The last turning piece of a welding robot's hollow wrist: tools bolt to its front, and a bevel gear drives it from behind.

Zero is the front face of the main bearing's inner ring; forward is positive.

- Bearing: inner ring 60 mm bore, 13 mm wide. The gear's own spigot fills the rear 3 mm of it. A shim, 0.5 mm thick and ground to set the gear's mesh, lies between the gear and the ring. The gear is held by eight M3 screws from behind, on a 52 mm circle, and must clamp the ring.
- A 70 mm shaft seal runs from 3 to 11 mm.
- Tool face at 17 mm: 55 mm spigot, 3 mm high, with a 45 mm recess; six M4 on a 62 mm circle; one 4 mm dowel at radius 31 mm, 16° clockwise from one of them, seen from the front.
- A torch tail 43.6 mm across passes through the middle.
- A 5 mm key marks the zero position at the rim, 166° anticlockwise from the dowel, seen from the front.
- Load: 37 N m of torque, and a 6 kg tool centred 150 mm ahead of its face.
- 400 a year.

Between the torch tail and the bearing only 8 mm of wall is left, and M3 threads must go into it, so steel is the choice. The flange is turned from C45 tube and blackened.

A 60 mm journal enters the bearing, and a 70 mm shoulder bears on the inner ring. The journal is 9.5 mm long and, with the full shim, stops 0.5 mm short of the gear's spigot. The eight M3 screws therefore pull gear and flange together on the ring and not on each other. At about 4 kN each, which takes class 12.9, and a friction of 0.12 they hold about 125 N m on the ring's face, against 37. But what is ground off the shim comes off the gap too: with a gap of only 0.2 mm, gear and flange would meet at a shim of 0.3 mm, and the ring would no longer be clamped. The gap is therefore as wide as the full shim is thick, and stays open however far the shim is ground.

The 70 mm surface also serves as the seal's track. The six M4 threads lie close under it, 10 mm deep, and leave 2 mm of wall.

In front stand the 55 mm spigot and its 45 mm recess, 5 mm deep. The bore is 44 mm. A slot 5 mm wide and 4 mm deep in the rim takes the zero key. The seal is pushed on over this rim, and the slot's edges and the small 0.5 mm chamfer would cut its lip, so it goes on over a thin, tapered fitting sleeve, which covers the first 5 mm of the rim and is then drawn off.

CAD program (CadQuery, mm):

```python
"""Tool flange. z runs forward along its axis from the wrist's centre; the brief's zero, the front face of the bearing's inner ring, lies at z = 80."""

import math
import cadquery as cq


def polar(circle, count, start=0):
    return [toward(circle / 2, start + k * 360 / count) for k in range(count)]


def toward(length, angle):
    return length * math.cos(math.radians(angle)), length * math.sin(math.radians(angle))


FLANGE_X = 100
LEAD = 0.5  # lead-in chamfer
FIT = 0.03
OVERCUT = 12  # a cut clears all stock this far above its face
PITCH = {3: 0.5, 4: 0.7}
DRILL_POINT = 140
ZERO_KEY = 5
J6_BEARING_X = 67
JOURNAL_END = J6_BEARING_X + 3.5  # 0.5 short of the gear's spigot, as much as grinding can take off the shim
FLANGE_FACE = FLANGE_X - 3
FLANGE_PILOT = 55
TOOL_SCREWS = polar(62, 6, 30)
BEVEL_SCREWS = polar(52, 8, 22.5)
TOOL_DOWEL = [toward(31, 14)]
TOOL_FLANGE = [(22, JOURNAL_END), (30, JOURNAL_END), (30, J6_BEARING_X + 13), (35, J6_BEARING_X + 13), (35, FLANGE_FACE), ((FLANGE_PILOT - FIT) / 2, FLANGE_FACE),
               ((FLANGE_PILOT - FIT) / 2, FLANGE_X), (22.5, FLANGE_X), (22.5, FLANGE_X - 5), (22, FLANGE_X - 5.5)]


def pilot_hole(kind, d, depth):
    """Diameter and full depth of the hole that is drilled for a cut."""
    if kind == "tap":
        return round(d - PITCH[d] + 0.01, 1), depth + 2 * PITCH[d]
    return round(d - 0.2, 1), depth + 1


def cutters(kind, plane, spots, d, depth):
    """What a cut takes away."""
    drill, deep = pilot_hole(kind, d, depth)
    point = drill / 2 / math.tan(math.radians(DRILL_POINT / 2))
    tool = (
        cq.Workplane("XZ")
        .polyline([(0, -deep - point), (drill / 2, -deep), (drill / 2, -depth), (d / 2, -depth), (d / 2, LEAD), (0, LEAD)])
        .close()
        .revolve(360, (0, 0, 0), (0, 1, 0))
        .val()
    )
    return cq.Workplane(plane).pushPoints(spots).eachpoint(lambda loc: tool.moved(loc), True)


blank = (
    cq.Workplane("XZ")
    .polyline(TOOL_FLANGE)
    .close()
    .revolve(360, (0, 0, 0), (0, 1, 0))
    .faces("<Z or >Z").edges().chamfer(LEAD)
    .edges(cq.selectors.RadiusNthSelector(-1)).edges(">Z").chamfer(LEAD)
)

front = cq.Plane((0, 0, FLANGE_FACE), (1, 0, 0), (0, 0, 1))
back = cq.Plane((0, 0, JOURNAL_END), (1, 0, 0), (0, 0, -1))

# J6 zero: the seal passes this slot on a fitting sleeve
zero_slot = (
    cq.Workplane("XY", origin=(-35, 0, FLANGE_FACE - 4))
    .rect(10, ZERO_KEY)
    .extrude(4 + OVERCUT)
    .edges("|Z").fillet(2.2)
)

result = (
    blank
    .cut(zero_slot)
    .cut(cutters("tap", front, TOOL_SCREWS, 4, 10))  # tool screws
    .cut(cutters("tap", back, BEVEL_SCREWS, 3, 8))  # gear screws
    .cut(cutters("ream", front, TOOL_DOWEL, 3.98, 6))  # tool dowel
)
```
